This case turns a robot joint's loose motor parts into one unit that can be built on the bench. Heights start at the housing face that it sits on, which has a 66 mm pilot bore below and round room above, 102 mm wide at the face and 110 from 4 up. It holds a stator 85 x 38 from 6 to 44, a 42 x 7 ball bearing from -5 to 2, and a 38 x 4 shaft seal from -10 to -6. The shaft is 30 in diameter, with a 33.5 collar just above that bearing. At 48 a bearing carrier closes the case; its 85 mm spigot enters 3 mm. Three M4 screws pass from carrier to housing on a 92.5 circle, and three M3 hold the carrier on the same circle, 40° clockwise from them as seen from the carrier. The stator's leads leave sideways at 39, 28° counterclockwise from one of the M4. Motor torque peaks near 2.7 N m, its heat must reach the housing, and 150 are made a year.

Air gap and gear both depend on concentric seats, so stator bore and bearing seat are bored in one chucking. The pilot lines the shaft up with the gear; it is turned in a second one, with the case held true by its stator bore. Aluminium 6061 turns well and carries the winding's heat to the housing.

- **Wall:** 100 outside and 85.08 inside leave 7.5 mm. A 4.5 mm hole on the 92.5 circle then keeps about 1.5 mm on each side.
- **Stator:** it is glued, with 0.08 of play for the adhesive, and rests on a small ledge. The same bore centres the carrier's spigot.
- **Front bearing:** it is pressed in by 0.01 against a shoulder and held by a snap ring in a 43.2 groove. A ring without lugs, 2.3 wide, clears the shaft's collar by about 2.5 mm.
- **Leads:** a slot 8 wide and 13 deep is milled from the rim. Being open, it lets the wired stator drop straight in.
- **Pilot:** 65.96 in the housing's 66.

The part in CadQuery (millimetres):

```python
"""Large motor case. The front bearing lies between a shoulder and an SB snap ring. The stator's leads drop into a slot that is open to the rim.
The housing face that it sits on, where the brief's heights start, is at z = 47 here."""

import cadquery as cq

POINT = 0.3  # height of a 118 degree drill point over its diameter
SLIP, WIDE_SLIP, TIGHT = 0.04, 0.08, 0.01  # play of a pilot, play of a spigot, interference of a bearing ring
CLIP_PLAY = 0.1

web = (36, 47)
pilot, floor = 66, 5
case_d, case_circle = 100, 92.5
stator = (52, 85, 38)
shaft, bearing = 30, 42
bore_clip = (43.2, 1.5)

BEARING_WIDTH = 7
SEAL_WIDTH = 4
CARRIER_PILOT = 3
CASE_ANGLE = 40
MOUNT_ANGLE = 80
LEAD_ANGLE = -12
LEAD_SLOT = (8, 13)

motor_z = web[1] + floor
front_z = web[0] + SEAL_WIDTH + 2
stator_z = motor_z + 1
rear_z = stator_z + stator[2] + 1
case_end = rear_z + CARRIER_PILOT

# radii and heights of the turned section
nose = web[0] + 1
bore = (stator[1] + WIDE_SLIP) / 2
seat = (bearing - TIGHT) / 2
groove = bore_clip[0] / 2
near = front_z + BEARING_WIDTH
far = near + bore_clip[1] + CLIP_PLAY
spigot = (pilot - SLIP) / 2
rim = case_d / 2
ledge = (stator[1] - 3) / 2
seal = (shaft + 8) / 2
lip = (shaft + 6) / 2
edge, seat_edge = 0.4, 0.3

case = (
    cq.Workplane("XZ")
    .polyline([
        (seal, nose + edge), (seal + edge, nose),
        (spigot - edge, nose), (spigot, nose + edge),
        (spigot, web[1]),
        (rim - edge, web[1]), (rim, web[1] + edge),
        (rim, case_end - edge), (rim - edge, case_end),
        (bore + edge, case_end), (bore, case_end - edge),
        (bore, stator_z), (ledge, stator_z), (ledge, motor_z),
        (seat + seat_edge, motor_z), (seat, motor_z - seat_edge),
        (seat, far), (groove, far), (groove, near), (seat, near),
        (seat, front_z), (lip, front_z),
        (lip, nose + SEAL_WIDTH), (seal, nose + SEAL_WIDTH),
    ])
    .close()
    .revolve(360, (0, 0), (0, 1))
)

# mount screws
top = cq.Workplane("XY", origin=(0, 0, case_end))
case = (
    case.copyWorkplane(top)
    .polarArray(case_circle / 2, MOUNT_ANGLE, 360, 3)
    .hole(4.5, case_end - web[1])
)

# case screws: blind M3 threads, drilled three pitches deeper
size, core, depth = 3, 2.5, 7
drill_end = depth + 3 * 0.5
thread = (
    cq.Workplane("XZ")
    .polyline([
        (0, 0), (size / 2, 0), (size / 2, -depth), (core / 2, -depth),
        (core / 2, -drill_end), (0, -drill_end - POINT * core),
    ])
    .close()
    .revolve(360, (0, 0), (0, 1))
)
case_screws = top.polarArray(case_circle / 2, CASE_ANGLE, 360, 3).eachpoint(thread.val(), True)
case = case.cut(case_screws)

# lead slot, open to the rim
lead_slot = (
    cq.Workplane("XY")
    .box(case_d, LEAD_SLOT[0], LEAD_SLOT[1], centered=(False, True, False))
    .translate((0, 0, case_end - LEAD_SLOT[1]))
    .rotate((0, 0, 0), (0, 0, 1), LEAD_ANGLE)
)
result = case.cut(lead_slot)
```
